Please design the lower bearing block for a hand-turned adjusting spindle. It guides the spindle's end, and its upper face is the end stop for the nut that travels on it.

Take the spindle's axis and that stop face as datums. The journal is 5.95 mm in diameter and ends 10.3 mm below the stop face, where a screwed-on washer pulls upward with up to 670 N. The block sits between two 5 mm side plates, 33 mm apart. Each plate has a 6 mm wide slot along the axis, which runs on to 3 mm below the stop face. A pivot with 12.5 mm heads lies 16 mm to one side of the axis and 4 mm above the stop face; stay clear of it. On the other side the plates give you 16 mm. It turns slowly, by hand. Forty a year.

The side plates and the journal set two sizes: 33 mm wide, and 10 mm thick, which leaves the washer 0.3 mm of play. A plain 6 mm bore is enough for a steel journal turned slowly by hand, so there is no bush. At forty a year the block is milled from 6061 bar.

It reaches only 6 mm from the axis toward the pivot, which leaves about 4.5 mm to the pivot's heads, and 14 mm the other way. That longer side holds the fixing: one blind M4 thread from each side plate, 9 mm off the axis. There the screws' heads, 9 mm wide, clear the plates' slots.

Each screw carries 335 N. The pull acts 9 mm beside them, so 670 × 9 = 6 Nm tries to tip the block. The clamped faces and the journal must hold that; it is to be tested.

CAD program (OpenSCAD, mm):

```openscad
/*
Spindle foot.

z runs up the spindle's axis from the pivot's level, so the stop face is at z = -4.
x runs from the axis, away from the pivot; low, high and the screws' 25 are measured from the pivot, at x = -16.
*/

$fn = 96;
eps = 0.01;

BLOCK_W = 33;
SPINDLE_OFF = 16;
FOOT_BLOCK = [-14, -4];
FOOT_SCREW = [-9, 25];
PITCH = [[3, 0.5], [4, 0.7], [5, 0.8], [6, 1], [8, 1.25]];

span = FOOT_BLOCK;
low = 10;
high = 30;
bore = 6;
screws = [FOOT_SCREW];

// A place on a face that looks along y, to the given side: the holes below go into it.
module face_at(x, y, z, side) {
    translate([x, y, z])
        rotate([-90 * side, 0, 0])
            children();
}

module drill(d, depth, lead = 0) {
    translate([0, 0, -depth])
        cylinder(h = depth + eps, d = d);
    if (lead > 0)
        translate([0, 0, -lead])
            cylinder(h = lead + eps, r1 = d / 2, r2 = d / 2 + lead + eps);
}

module tap_blind(d, depth) {
    pitch = lookup(d, PITCH);
    drill(d, depth);
    drill(d - pitch, depth + 2 * pitch);
}

difference() {
    translate([low - SPINDLE_OFF, -BLOCK_W / 2, span[0]])
        cube([high - low, BLOCK_W, span[1] - span[0]]);

    translate([0, 0, span[1]])
        drill(bore, span[1] - span[0] + eps, 0.3);

    for (screw = screws, side = [-1, 1])
        face_at(screw[1] - SPINDLE_OFF, side * BLOCK_W / 2, screw[0], side)
            tap_blind(4, 8.5);
}
```
